A scanner focuses by shifting its objectives ±0.3 mm. They ride on a table held up by two upright leaf springs. X runs from the leaf nearest the slide, Y from the leaves' front edge.

- The leaves stand at X 0 and X 60, over Y 0 to 64. Each is clamped under a 10 mm high bar by M3 screws at Y 8, 32 and 56, and set by 3 mm dowels at Y 14 and 50.
- The objective head stands on top, over X 0 to 16 and Y 0 to 70. It takes M4 screws from below at X 8, Y 20 and 44, and 3 mm dowels at X 11, Y 14 and 63.
- A driven block hangs below, over X 8.5 to 20.5 and Y 72 to 90. It has M3 threads at X 14.5, Y 76 and 86, and its back rests on dowels at X 7.
- A stop screw meets the edge X 0 at Y 81.
- The load is about 1.1 kg. The head must stay square to the slide.
- 120 a year.

Everything that sets the objectives' direction meets in this piece, so it is one milled block of 6061-T6, 60 × 90 × 10 mm, black anodised.

The 60 mm width puts a leaf flat against each end face. Those faces carry M3 threads 6 mm deep and press-fit dowel holes at mid-height. The dowels, not the screws, set how high each leaf holds the table, and so whether it stands level. For this the block is stood on each edge in turn.

A thickness of 10 mm matches the clamp bars and leaves 3.5 mm of metal above and below an M3 thread. The length of 90 mm takes the driven block beyond the leaves, and leaves plain edge for the stop screw.

The head's dowels are pressed into through holes, its M4 screws pass from below, and the block's M3 heads sink 3.2 mm into the top. Dowels below take the drive's push, so its screws needn't resist sliding.

The part in CadQuery (millimetres):

```python
"""Focus table. Here x runs toward the slide: the brief's X is -56 - x, and its Y is y - 150. The underside lies at z = -27."""

import cadquery as cq

DOWEL_D = 3
DOWEL_L = 10
DOWEL_TIGHT = 2.97
DISC_X = -46
HEAD_XS, HEAD_SCREW_YS = (DISC_X - 26, DISC_X - 10), (170, 194)
TABLE_XS, TABLE_YS, TABLE_ZS = (HEAD_XS[1] - 60, HEAD_XS[1]), (150, 240), (-27, -17)
LEAF_SCREW_YS = (158, 182, 206)
LEAF_DOWEL_YS = (164, 200)
FOCUS_X = -86
FOCUS_Y = 231
ANVIL_XS = (FOCUS_X + 9.5, FOCUS_X + 21.5)
PITCH = {2: 0.4, 2.5: 0.45, 3: 0.5, 4: 0.7, 5: 0.8, 6: 1.0, 8: 1.25}  # ISO metric, coarse
CLEARANCE = {2: 2.4, 2.5: 2.9, 3: 3.4, 4: 4.5, 5: 5.5, 6: 6.6, 8: 9}
PX = (1, 0, 0)
NX = (-1, 0, 0)
NZ = (0, 0, -1)
SIDES = (-1, 1)


def tapped(body, points, d, depth):
    """Threads at their major diameter; a blind one is drilled three pitches deeper."""
    pitch = PITCH[d]
    return (
        body.pushPoints(points).hole(d, depth)
        .pushPoints(points).hole(d - pitch, depth + 3 * pitch)
    )


def dowel_holes(body, points, d, depth=DOWEL_L / 2):
    """Blind, for a dowel that goes in by depth."""
    r = d / 2
    reamed = depth + 0.5
    drilled = reamed + 0.6
    tool = (
        cq.Workplane("XZ")
        .polyline([
            (0, 0),
            (r + 0.3, 0),
            (r, -0.3),
            (r, -reamed),
            (r - 0.1, -reamed),
            (r - 0.1, -drilled),
            (0, -drilled - 0.3 * (d - 0.2)),
        ])
        .close()
        .revolve(360, (0, 0), (0, 1))
        .val()
    )
    return body.pushPoints(points).cutEach(lambda loc: tool.moved(loc), True)


def middle(limits):
    return sum(limits) / 2


ANVIL_SCREWS = [(middle(ANVIL_XS), FOCUS_Y + s * 5) for s in SIDES]
ANVIL_DOWELS = [(ANVIL_XS[1] + DOWEL_D / 2, y) for _, y in ANVIL_SCREWS]  # its back lies against them
HEAD_DOWELS = [(HEAD_XS[0] + 5, y) for y in (164, 213)]

table = cq.Workplane("XY", origin=(TABLE_XS[0], TABLE_YS[0], TABLE_ZS[0])).box(
    TABLE_XS[1] - TABLE_XS[0],
    TABLE_YS[1] - TABLE_YS[0],
    TABLE_ZS[1] - TABLE_ZS[0],
    centered=False,
)

# leaf seats
for x, outward in zip(TABLE_XS, (NX, PX)):
    side = cq.Plane(origin=(x, 0, middle(TABLE_ZS)), xDir=(0, 1, 0), normal=outward)
    table = table.copyWorkplane(cq.Workplane(side))
    table = tapped(table, [(y, 0) for y in LEAF_SCREW_YS], 3, 6)
    table = dowel_holes(table, [(y, 0) for y in LEAF_DOWEL_YS], DOWEL_TIGHT)

# head and anvil, from the top
table = (
    table.copyWorkplane(cq.Workplane("XY", origin=(0, 0, TABLE_ZS[1])))
    .pushPoints([(middle(HEAD_XS), y) for y in HEAD_SCREW_YS])
    .hole(CLEARANCE[4])
    .pushPoints(ANVIL_SCREWS)
    .cboreHole(CLEARANCE[3], 1.5 * 3 + 2, 3.2)
    .pushPoints(HEAD_DOWELS)
    .cskHole(DOWEL_TIGHT, DOWEL_TIGHT + 0.6, 90)
)

# anvil dowels, from the underside, where the plane's y runs along -y
underside = cq.Plane(origin=(0, 0, TABLE_ZS[0]), xDir=PX, normal=NZ)
table = table.copyWorkplane(cq.Workplane(underside))
table = dowel_holes(table, [(x, -y) for x, y in ANVIL_DOWELS], DOWEL_TIGHT)

result = table
```
